The knee head of a prosthetic leg swings through 130° between two aluminium cheeks, and its ground steel ends must not rub on them. Provide the running piece for each side.

Measured from the cheek's face, the head's end stands 1.1 mm away when centred; it is 26 mm across. A 12 mm axle passes through the middle. The cheek's 16 mm bearing bore opens at the face, so only the area outside that supports you. A rubber ring of 22 mm bore and 1.3 mm cord lies around your part and keeps out water. We want about 0.2 mm of total side play. Take the side push as 150 N, a tenth of the peak step load. There is no regular greasing. Two per leg, 1000 a year.

Acetal slides on ground steel without grease and takes up little water, so its thickness stays put in a damp joint. The load is light: between the 16 mm bore and the 22 mm rim there are 179 mm², and 150 N gives less than 1 MPa.

A flat ring does the job, and 1 mm sheet gives the thickness directly. In the 1.1 mm gap it leaves 0.1 mm on each side, or 0.2 mm in all. The outside is 22 mm, so the ring also holds the rubber seal in place from within. The 12.3 mm bore clears the axle, which therefore turns without dragging the washer round. The ring is laser-cut from sheet; at 1000 a year a punch is not needed.

The part in build123d (millimetres):

```python
"""Thrust washer."""

from build123d import *

AXLE_D = 12
THRUST_D = 22
THRUST_T = 1


def outline(corners):
    """A face through the corners, with their arcs and fillets."""
    corners = [(*c, 0, 0)[:4] for c in corners]
    with BuildSketch() as sketch:
        with BuildLine():
            for a, b in zip(corners[-1:] + corners, corners):
                if b[3]:
                    RadiusArc(a[:2], b[:2], b[3])
                else:
                    Line(a[:2], b[:2])
        make_face()
        for u, v, radius, _ in corners:
            if radius:
                fillet(sketch.vertices().sort_by_distance((u, v, 0))[0], radius)
    return sketch.sketch


def turn(profile):
    revolve(Plane.XZ * outline(profile), Axis.Z)


def ring(bore, outside, start, end, inner=0, outer=0):
    """Profile of a plain ring, with chamfers at its inner and outer edges."""
    a, b = bore / 2, outside / 2
    profile = ((a + inner, start), (b - outer, start), (b, start + outer), (b, end - outer), (b - outer, end), (a + inner, end), (a, end - inner), (a, start + inner))
    return tuple(dict.fromkeys(profile))


profile = ring(AXLE_D + 0.3, THRUST_D, 0, THRUST_T)

with BuildPart() as piece:
    turn(profile)

result = piece.part
```
